One upright part on each side of a drone's fuselage takes a plug-on wing's loads into two cross frames. Datum: the wing's leading edge at the root, y aft, z up, in mm.
- Outer face: flat against the wing's root rib.
- Passing through: a 28 mm carbon sleeve, bonded, at (108, 5.5); 8 mm wing pins at (30, 2) and (205, 3.5); an 8 mm ferrule at (182, 4.5); a 20 mm connector barrel at (139, 5.3), with a flat 9 mm aft of its centre.
- Frames: faces at y -2 and 225; 3 mm webs with slots from z -12.2 to 6.2, their width to suit.
- Roof: z 17 at the front frame, 26 at y 70, 28 at y 150, 18 at the rear frame.
- The sleeve places the wing fore and aft; the pins set only its angle, within 0.1 degrees.
- Loads: 230 N vertically at the sleeve, 25 N m of pitch on the pins.
- 200 a year, the same part for both sides.

Everything this part does lies in one plane, so I cut it from 6 mm plywood by laser. All the holes come from one cut, which keeps their spacing, and a flat plate serves left and right.

The pins sit 175 mm apart, so 25 N m puts 143 N on each. Over 8 × 6 mm that is 3 MPa, which plywood bears. Their holes are slots, 10 long and 8.2 high. The length leaves fore-and-aft placing to the sleeve, and the 0.2 mm of play in height allows 0.07 degrees either way.

The sleeve's hole is 28.2 mm, for a thin glue line. The upper edge rises to z 24 between y 70 and 150, which leaves 4.4 mm of wood over that hole, and falls towards both frames to stay under the roof. Tabs 18 mm high and 3 mm deep fill the frames' slots. A 44 × 23 mm window ahead of the sleeve saves weight.

CAD program (OpenSCAD, mm):

```openscad
// Wing box plate.
//
// The plate's x runs aft from the wing's leading edge and its y runs up, with that edge at y = WING_Z, not 0.

$fn = 96;

SEAT = 0.3;  // play of a bonded seat in a printed or laser-cut piece
THICK_PLY = 6;
WING_Z = 280;
SPAR_Y = 108;
SPAR_Z = 5.5;
SPAR_D = 28;
PIN_SLOT = [10, 8.2];
// y, z on the root rib
PINS = [[30, 2], [205, 3.5]];
LOCK_AT = [182, 4.5];
PLUG_AT = [139, 5.3];
FERRULE_D = 8;
PLUG_D = 20;
PLUG_KEY = 1;
FRONT_FRAME = [-30, -2];
REAR_FRAME = [225, 237];
WEB = 3;
BOX_PLATE = [
    [FRONT_FRAME[1], 262],
    [REAR_FRAME[0], 262],
    [REAR_FRAME[0], 294],
    [150, 304],
    [70, 304],
    [FRONT_FRAME[1], 291]
];
BOX_TAB = [268, 286];

// A rounded rectangle between two corners of a sketch.
module window(u0, u1, v0, v1, r) {
    translate([u0 + r, v0 + r])
        offset(r = r)
            square([u1 - u0 - 2 * r, v1 - v0 - 2 * r]);
}

// The outline of a connector's barrel or of its seat, with a flat toward +x.
module keyed(d) {
    difference() {
        circle(d = d);
        translate([d / 2 - PLUG_KEY, -d / 2])
            square(d);
    }
}

// A slot along x, given by its overall length and width.
module slot(size) {
    hull()
        for (side = [-1, 1])
            translate([side * (size[0] - size[1]) / 2, 0])
                circle(d = size[1]);
}

PLUG_SEAT = PLUG_D + SEAT;

linear_extrude(height = THICK_PLY)
    difference() {
        union() {
            polygon(BOX_PLATE);
            window(FRONT_FRAME[1] - WEB, REAR_FRAME[0] + WEB, BOX_TAB[0], BOX_TAB[1], 0.5);
        }
        window(42, 86, 270, 293, 8);
        translate([0, WING_Z]) {
            translate([SPAR_Y, SPAR_Z])
                circle(d = SPAR_D + 0.2);
            translate(LOCK_AT)
                circle(d = FERRULE_D + SEAT);
            for (pin = PINS)
                translate(pin)
                    slot(PIN_SLOT);
            translate(PLUG_AT)
                keyed(PLUG_SEAT);
        }
    }
```
